This is the moving body of a small lift, 100 a year: it rides on two rods and carries a beam that needs 40 N to lift and pulls forward with up to 10.7 N m. From the lead screw's axis and the block's underside, two ball bushes (21 × 57 mm, ring grooves 46 mm apart over their outer edges, clips 1.2 mm thick) sit at x ±23, y 9; the nut has a 10.2 mm barrel and four M3 screws on a 16 mm circle; the beam's plate comes on four spacers 8.95 mm across with M5 screws at x ±21, and a shield on two M3 screws at x 0, both at heights 8 and 35 mm, on a front face at y −23. Behind, limit switches stand on a frame at y 24.5, reach forward to y 16.1 between x −11 and 3, and need their rollers pressed to x 9; the column leaves 77 mm of width.

The bushes, nut and beam must stay square to each other, so one milled block of 6061 aluminium holds them all. It measures 74 × 46.5 mm and is 43.2 mm high. The height follows from the clips: 46 − 2 × 1.2 = 43.6 mm, which leaves 0.4 mm of play.

The bush bores are 21 mm H7. The nut's bore is 10.5 mm, loose round its 10.2 mm barrel, so the rods guide the carriage and the nut only lifts it.

Four seats 9 mm across and 4 mm deep locate the spacers, so that their M5 screws clamp rather than carry the beam in shear.

A groove 8 mm deep in the back passes over the switches with 0.6 mm to spare. Its side at x 9 presses the rollers, and a ramp of 3.5 mm over 6 mm at each end leads them in. An overrun just slides past. The groove's edges leave about 1.8 mm of wall to the bushes. The thinnest spot is the 1.25 mm between the nut's bore and its M3 threads.

The model, in FreeCAD:

```python
"""Carriage block. About the screw's axis"""

import math

import FreeCAD as App
import Part
from FreeCAD import Vector

BREAK = 0.3  # broken edges and lead-ins
LUG_X = 21
LUG_PITCH = 27
Z_LUG = 563
LUGS = [(x, Z_LUG + z) for x in (-LUG_X, LUG_X) for z in (0, LUG_PITCH)]
SPACER_SEAT = 9
SPACER_IN = (4, 2)
LUG_THREAD = 14
ROD_X = 23
ROD_Y = 9
BLOCK_W, BLOCK_H, BLOCK_Y = 74, 43.2, (-23, 23.5)  # carriage block
Z_BLOCK = Z_LUG - 8
BUSH_D = 21
NUT_CIRCLE = 16
NUT_BORE = 10.5
CAM_X = (-12.5, 9)
CAM_DEEP = 8
CAM_RAMP = (3.5, 6)
UP = Vector(0, 0, 1)
FRONT = Vector(0, -1, 0)
BACK = Vector(0, 1, 0)


def square(pitch):
    return [(x, y) for x in (-pitch / 2, pitch / 2) for y in (-pitch / 2, pitch / 2)]


CORNER = 3
M3_THREAD = 8
NUT_SCREWS = square(NUT_CIRCLE / math.sqrt(2))
BLIND_SCREWS = [(0, Z_LUG), (0, Z_LUG + LUG_PITCH)]


block = Part.makeBox(BLOCK_W, BLOCK_Y[1] - BLOCK_Y[0], BLOCK_H, Vector(-BLOCK_W / 2, BLOCK_Y[0], 0))
block = block.makeFillet(CORNER, [e for e in block.Edges if e.BoundBox.ZLength > BLOCK_H / 2])
for d, x, y in [(BUSH_D, -ROD_X, ROD_Y), (BUSH_D, ROD_X, ROD_Y), (NUT_BORE, 0, 0)]:  # H7 for the ball bushes
    block = block.cut(Part.makeCylinder(d / 2, BLOCK_H, Vector(x, y, 0), UP))
block = block.makeChamfer(BREAK, [e for e in block.Edges if isinstance(e.Curve, Part.Circle) and e.isClosed()])

for x, y in NUT_SCREWS:
    block = block.cut(Part.makeCylinder(3 / 2, M3_THREAD, Vector(x, y, 0), UP))

for x, z in LUGS:
    place = Vector(x, BLOCK_Y[0], z - Z_BLOCK)
    block = block.cut(Part.makeCylinder(SPACER_SEAT / 2, SPACER_IN[0], place, BACK))
    block = block.cut(Part.makeCylinder(5 / 2, LUG_THREAD, place, BACK))  # M5

# groove for the switches, with a ramp at each end
(left, cam), (rise, run) = CAM_X, CAM_RAMP
outline = [(left, 0), (cam + rise, 0), (cam, run), (cam, BLOCK_H - run), (cam + rise, BLOCK_H), (left, BLOCK_H), (left, 0)]
groove = Part.Face(Part.makePolygon([Vector(x, BLOCK_Y[1], z) for x, z in outline]))
block = block.cut(groove.extrude(FRONT * CAM_DEEP))

for x, z in BLIND_SCREWS:
    block = block.cut(Part.makeCylinder(3 / 2, M3_THREAD, Vector(x, BLOCK_Y[0], z - Z_BLOCK), BACK))

result = block
Part.show(result)
```
